- Lower shell of a hand-worn housing; 20,000 a year, indoors.
- Datum: middle of the underside; X toward the little finger, Y toward the fingertips.
- Four drives, 13.4 wide, undersides at Z 2.2, pivots at (-35.5, 54.5), (-9, 56.5), (14.5, 55.5), (43, 51.5), fanned -3.5, 8, 16.5, 29.5° toward +X. Each has a 2 × 0.6 cross notch 47 behind its pivot, and at 66.5 a toe 8 wide, 1.7 long, topping at Z 5.2. Tails lift with 20 N.
- Cell: Ø18.5 × 53 along X, at Y -24.8, on a 0.5 sheet that shuts the two keyholes under it.
- Cover: rim Z 16.5, 96 × 81 inside; screws (-23.3, 31.5), (19, 31.5), (±32.5, -28).
- Board carrier: Z 21.6; screws (-23.7, 21), (14.7, 21), (±29.6, -22).
- Slides toward +X onto T-lugs, heads 6 × 6.4 from Z 1.1 to 1.95, necks 2.4: (-15.5, 33), (4, 33.5), (-36.3, 25), (28, 26.5), (-13, -29), (7, -29); 0.8 detent barb at (4, 0).
- Rear wall: USB-C at X 14, underside Z 20, on a board tongue 13 wide at Z 23.3; 3 mm cable at X -2, Z 16.5, in a grommet with a 4.6 neck.

Everything drops in from above, so this is an open ABS bowl with 1.8 mm walls and a 2.2 mm floor. Its lip enters the cover.

Each drive goes in toe first under a hook, then down onto a small rib that fills its notch. That fixes it lengthwise without a screw. The hook is 8 mm wide and 1.9 mm thick; 20 N at 1.7 mm gives about 7 MPa.

Keyholes in the floor take the lugs. Around each slot the floor is sunk to a 0.85 mm ledge with a ramp, so the heads stay below the drives and the cell.

The cover's screws enter from below through hollow towers, which keeps the outside clean. Webs tie them to the board's towers. Two ribs cradle the cell, and three more at the rear carry the charging socket and the board's tongue.

Pins from below core the towers and form the hooks through windows in the floor, so nothing needs a slide there.

The model, in FreeCAD:

```python
"""Tray."""

import math

import FreeCAD as App
import Part
from FreeCAD import Vector

DRAFT = 1
CASE_HALF = 6.7
CASE_BOTTOM = -12
CASE_TAIL = -66.5
KEY_X, KEY_W, KEY_H = -47, 2, 0.6  # notch under each drive, or cassette, that sits on a rib of the tray
TOE_END, TOE_Y, TOE_HALF = CASE_TAIL - 1.7, (-11, -9), 4  # the toe that goes under a hook of the tray
PIVOT_Z = 14.2
FINGERS = {
    "index": ((-35.5, 54.5), -3.5),
    "middle": ((-9, 56.5), 8),
    "ring": ((14.5, 55.5), 16.5),
    "little": ((43, 51.5), 29.5),
}
COVER_REAR, COVER_WAIST, COVER_FRONT = (41, -35.5), (49.8, 4), (48.5, 35)  # corners and widest part of the right edge
COVER_ENDS = (-42, 43)
COVER_RIM = 16.5
COVER_CROWN = 36
COVER_WALL = 1.8
TRAY_FLOOR, TRAY_WALL, TRAY_LIP, TRAY_TOP, TRAY_TUCK = PIVOT_Z + CASE_BOTTOM, 1.8, 15.5, 17.5, 3.5
COVER_SCREWS = [(-23.3, 31.5), (19, 31.5), (-32.5, -28), (32.5, -28)]
BOARD_SCREWS = [(-23.7, 21), (14.7, 21), (-29.6, -22), (29.6, -22)]
COVER_SCREW_SEAT = COVER_RIM - 2
CRADLE_Y = 8
HOOK_T, HOOK_PLAY = 1.9, 0.15  # the tray's hooks
RETAINER_Z = 21.6
SCREW_PILOT = 1.6
SCREW_CLEAR = 2.3
SCREW_POCKET = 4.3
BOSS_D = 4.2
CABLE_X = -2
GROMMET_D = 4.6
LUG_L, LUG_NECK, LUG_HEAD, LUG_T = 6, 2.4, 6.4, 0.85
LUG_PLAY, LUG_SLACK = 0.25, 0.5  # under every head and round the lugs that locate; round the others, which take up scatter and swelling
LUG_TRAVEL, LEDGE_RAMP = LUG_L + 0.7, (1.2, 0.4)
DETENT_W = 4.4
DETENT_H = 0.8
DETENT_RAMPS = (30, 55)  # degrees, going on and coming off: about 10 and 28 N
BASE_LUGS = [(-15.5, 33, LUG_PLAY), (4, 33.5, LUG_PLAY), (-36.3, 25, LUG_SLACK), (28, 26.5, LUG_SLACK), (-13, -29, LUG_SLACK), (7, -29, LUG_SLACK)]
BASE_DETENT = (4, 0)
BOARD_Z = 23.3
USB_X = 14
USB_SIZE = (8.94, 6.8, 3.26)
USB_CRADLE, USB_CHEEK = -34.6, 5.6  # ribs of tray and cover hold socket and tongue from the wall to here, so far to each side
CELL_D, CELL_L, CELL_Y, CELL_RIBS = 18.5, 53, -24.8, 22.5  # an 18500 cell in its steel can, with its protection circuit at the +X end
SHIELD_T = 0.5
CELL_Z = TRAY_FLOOR + SHIELD_T + 0.05 + CELL_D / 2


def heading(a, b):
    return math.degrees(math.atan2(b[1] - a[1], b[0] - a[0]))


def outline(*corners):
    """A polygon."""
    points = [Vector(x, y, 0) for x, y in corners]
    return Part.Face(Part.makePolygon(points + points[:1]))


def panel(x0, x1, y0, y1, z0, z1, lean=DRAFT):
    """A block from level z0 to z1, drafted so that it narrows on the way."""
    sections = []
    for z in (z0, z1):
        d = (z - z0) * math.tan(math.radians(lean))
        corners = [(x0 + d, y0 + d), (x1 - d, y0 + d), (x1 - d, y1 - d), (x0 + d, y1 - d), (x0 + d, y0 + d)]
        sections.append(Part.makePolygon([Vector(x, y, z) for x, y in corners]))
    return Part.makeLoft(sections, True, True)


def discs(d, centres, z0, z1, lean=0):
    """Round posts from level z0 to z1, which narrow on the way if they lean."""
    height = z1 - z0
    if lean:
        top = d / 2 - height * math.tan(math.radians(lean))
        return [Part.makeCone(d / 2, top, height, Vector(x, y, z0)) for x, y in centres]
    return [Part.makeCylinder(d / 2, height, Vector(x, y, z0)) for x, y in centres]


def across(section, half):
    """Stands a section up along X and Z, and extrudes it so far to each side."""
    upright = section.rotated(Vector(0, 0, 0), Vector(1, 0, 0), 90)
    return upright.translated(Vector(0, -half, 0)).extrude(Vector(0, 2 * half, 0))


def finger_frame(name, z=0):
    (x, y), fan = FINGERS[name]
    return App.Placement(Vector(x, y, z), App.Rotation(Vector(0, 0, 1), 90 - fan))


def footprint(name, back, front, half, z0, z1, lean=DRAFT):
    """A strip along a finger's cassette, from level z0 to z1."""
    return panel(back, front, -half, half, z0, z1, lean).transformed(finger_frame(name).toMatrix())


def keyhole(play, depth):
    """About its seated lug: sunk from inside for the head, and open where the head comes in, with lead-ins to the slot and onto the ledges."""
    neck, head, (run, drop) = LUG_NECK / 2 + play, LUG_HEAD / 2 + play, LEDGE_RAMP
    back, mouth, end = -LUG_L / 2 - play, LUG_TRAVEL - LUG_L / 2 - LUG_SLACK, LUG_TRAVEL + LUG_L / 2 + LUG_SLACK
    edge = [(back, neck), (mouth - 0.8, neck), (mouth, neck + 0.8), (mouth, head), (end, head)]
    slot = outline(*edge, *((x, -y) for x, y in edge[::-1])).extrude(Vector(0, 0, LUG_T))
    ledges = outline((back, LUG_T), (mouth - run, LUG_T), (mouth, LUG_T - drop), (end, LUG_T - drop), (end, depth), (back, depth))
    return slot.fuse(across(ledges, head))


def detent_barb():
    """Its section along the way of sliding, about the middle of its top."""
    on, off = (DETENT_H / math.tan(math.radians(angle)) for angle in DETENT_RAMPS)
    return [(-0.3 - on, 0), (0.3 + off, 0), (0.3, DETENT_H), (-0.3, DETENT_H)]


def detent_notch():
    """The section of the notch in which the barb rests."""
    (x0, _), (x1, _), (x2, z), _ = detent_barb()
    return outline((x0 - 0.3, 0), (x1, 0), (x2 - (x1 - x2) / 3, z * 4 / 3), (x0, z * 4 / 3))


def key_rib():
    """The section of the rib that a cassette's notch drops onto, along X and up from the floor."""
    half, top = KEY_W / 2 - 0.12, KEY_H - 0.1
    return outline((-half, -0.5), (half, -0.5), (half, top - 0.2), (half - 0.3, top), (0.3 - half, top), (-half, top - 0.2))


def rounding(one, two, corner, r):
    """Start, middle and end of the arc of radius r that rounds the corner between two circles."""
    a, b = one.Center, two.Center
    ra, rb = one.Radius - r, two.Radius - r
    d = (b - a).Length
    along = (d**2 + ra**2 - rb**2) / (2 * d)
    way = (b - a) * (1 / d)
    foot = a + way * along
    side = Vector(-way.y, way.x, 0) * math.sqrt(ra**2 - along**2)
    centre = min((foot + side, foot - side), key=lambda p: (p - corner).Length)
    out = corner - centre
    return a + (centre - a) * (one.Radius / ra), centre + out * (r / out.Length), b + (centre - b) * (two.Radius / rb)


def cover_outline(sides, ends):
    """The cover in plan, drawn in by so much at its sides and at its ends."""
    (x0, y0), (x1, y1), (x2, y2) = COVER_REAR, COVER_WAIST, COVER_FRONT
    rear = Vector(x0 - 0.85 * sides, y0 + 0.9 * ends, 0)
    waist = Vector(x1 - sides, y1, 0)
    front = Vector(x2 - sides, y2 - 0.75 * ends, 0)
    rear_end, front_end = Vector(0, COVER_ENDS[0] + ends, 0), Vector(0, COVER_ENDS[1] - ends, 0)
    left = lambda p: Vector(-p.x, p.y, 0)
    radius = max(4.5 - ends, 1)
    side = Part.Circle(rear, waist, front)
    a, b, c = rounding(Part.Circle(left(rear), rear_end, rear), side, rear, radius)
    d, e, f = rounding(side, Part.Circle(front, front_end, left(front)), front, radius)
    arcs = [
        (left(a), rear_end, a),
        (a, b, c),
        (c, waist, d),
        (d, e, f),
        (f, front_end, left(f)),
        (left(f), left(e), left(d)),
        (left(d), left(waist), left(c)),
        (left(c), left(b), left(a)),
    ]
    return Part.Wire([Part.Arc(*points).toShape() for points in arcs])


def rear_wall_y(x, inset):
    sag = COVER_REAR[1] - COVER_ENDS[0]
    radius = COVER_REAR[0] ** 2 / (2 * sag) + sag / 2
    return COVER_ENDS[0] + radius - math.sqrt((radius - inset) ** 2 - x**2)


TRAY_INSET = COVER_WALL + 0.2
GROMMET_AT = Vector(CABLE_X, rear_wall_y(CABLE_X, TRAY_INSET) - 0.05, COVER_RIM)


def tray_body(wall, z0, z1):
    """The tray's bowl between two levels: below the lip that enters the cover, its sides tuck in toward the floor."""
    sections = []
    for z in (z0, TRAY_LIP, z1):
        inset = TRAY_INSET + wall + (TRAY_TOP - z) * math.tan(math.radians(1.5 * DRAFT))
        plan = cover_outline(inset + TRAY_TUCK * max(1 - z / TRAY_LIP, 0), inset)
        sections.append(plan.translated(Vector(0, 0, z)))
    return Part.makeLoft(sections, True, True)


def tray_notches():
    """The beds of the four cassettes, and the slot for the grommet."""
    notches = [footprint(name, CASE_TAIL, 0, CASE_HALF + 0.08, TRAY_FLOOR, TRAY_TOP + 1, -0.6) for name in FINGERS]
    r = GROMMET_D / 2
    start = GROMMET_AT + Vector(0, -1, 0)
    left, right, up = start + Vector(-r, 0, 0), start + Vector(r, 0, 0), Vector(0, 0, 3)
    bed = Part.Arc(left, start + Vector(0, 0, -r), right).toShape()
    slot = Part.Wire([bed] + Part.makePolygon([right, right + up, left + up, left]).Edges)
    notches.append(Part.Face(slot).extrude(Vector(0, 4, 0)))
    return notches


def tray_keyholes():
    return [keyhole(play, TRAY_FLOOR).translated(Vector(x, y, 0)) for x, y, play in BASE_LUGS]


def tray_hollows():
    """All that is open from below: the hollow screw towers, the detent's notch, and the windows under the hooks."""
    hollows = discs(SCREW_POCKET + 0.4, COVER_SCREWS, 0, COVER_SCREW_SEAT, 0.7)
    hollows += discs(2.4, BOARD_SCREWS, 0, RETAINER_Z - 8.5, 0.7)
    hollows.append(across(detent_notch(), DETENT_W / 2 + 0.2).translated(Vector(*BASE_DETENT, 0)))
    for name in FINGERS:
        hollows.append(footprint(name, TOE_END - 0.25, CASE_TAIL - 0.1, TOE_HALF + 0.15, 0, PIVOT_Z + TOE_Y[1] + HOOK_PLAY, 0.6))
    return hollows


def usb_cradle():
    """Three ribs on the tray's rear wall: one under the charging socket, and one under the board's tongue on each side of it."""
    ribs = []
    for x, top in ((USB_X - USB_CHEEK, BOARD_Z), (USB_X, BOARD_Z - USB_SIZE[2]), (USB_X + USB_CHEEK, BOARD_Z)):
        ribs.append(panel(x - 0.7, x + 0.7, rear_wall_y(x, TRAY_INSET + 1.2), USB_CRADLE, TRAY_FLOOR - 0.5, top - 0.1, 0.6))
    return ribs


parts = []
cell = Part.makeCylinder(CELL_D / 2 + 0.02, CELL_L, Vector(-CELL_L / 2, CELL_Y, CELL_Z), Vector(1, 0, 0))
for x in (-CELL_RIBS, CELL_RIBS):  # the cell's cradle
    parts.append(panel(x - 0.7, x + 0.7, COVER_ENDS[0], CELL_Y + CELL_D / 2 + 0.6, 1, CELL_Z - 4, 0.7).cut(cell))
parts.append(panel(-50, 50, CRADLE_Y - 0.7, CRADLE_Y + 0.7, 1, 10, 0.7))
for name in FINGERS:  # hooks over the cassettes' toes
    parts.append(footprint(name, TOE_END - 0.2 - HOOK_T, CASE_TAIL - 0.2, TOE_HALF, 1, PIVOT_Z + TOE_Y[1] + HOOK_PLAY + HOOK_T))
for a, b in zip(BOARD_SCREWS, COVER_SCREWS):  # webs between the towers
    web = panel(0, math.dist(a, b), -0.8, 0.8, 1, TRAY_LIP, 0.7)
    parts.append(web.rotated(Vector(0, 0, 0), Vector(0, 0, 1), heading(a, b)).translated(Vector(*a, 0)))
parts += discs(7.2, COVER_SCREWS, 1, COVER_RIM, 0.7)
parts += discs(BOSS_D + 0.5, BOARD_SCREWS, 1, RETAINER_Z, 0.7)
fittings = parts[0].multiFuse(parts[1:]).removeSplitter().common(tray_body(1, 0.5, COVER_CROWN))

tray = tray_body(0, 0, TRAY_TOP)
tray = tray.makeChamfer(0.8, [e for e in tray.Edges if abs(e.CenterOfMass.z) < 0.001])
tray = tray.cut(tray_body(TRAY_WALL, TRAY_FLOOR, TRAY_TOP + 1))
tray = tray.makeFillet(0.8, [e for e in tray.Edges if abs(e.CenterOfMass.z - TRAY_FLOOR) < 0.001])
tray = tray.multiFuse([fittings] + usb_cradle()).removeSplitter()
tray = tray.cut(tray_notches() + tray_hollows() + tray_keyholes()).removeSplitter()
ribs = []
for name in FINGERS:
    rib = across(key_rib(), CASE_HALF - 1).translated(Vector(KEY_X, 0, CASE_BOTTOM))
    ribs.append(rib.transformed(finger_frame(name, PIVOT_Z).toMatrix()))
tray = tray.multiFuse(ribs).removeSplitter()
screws = discs(SCREW_CLEAR, COVER_SCREWS, 0, COVER_RIM)
screws += discs(SCREW_PILOT, BOARD_SCREWS, RETAINER_Z - 6.5, RETAINER_Z)
tray = tray.cut(screws).removeSplitter()

result = tray
Part.show(result)
```
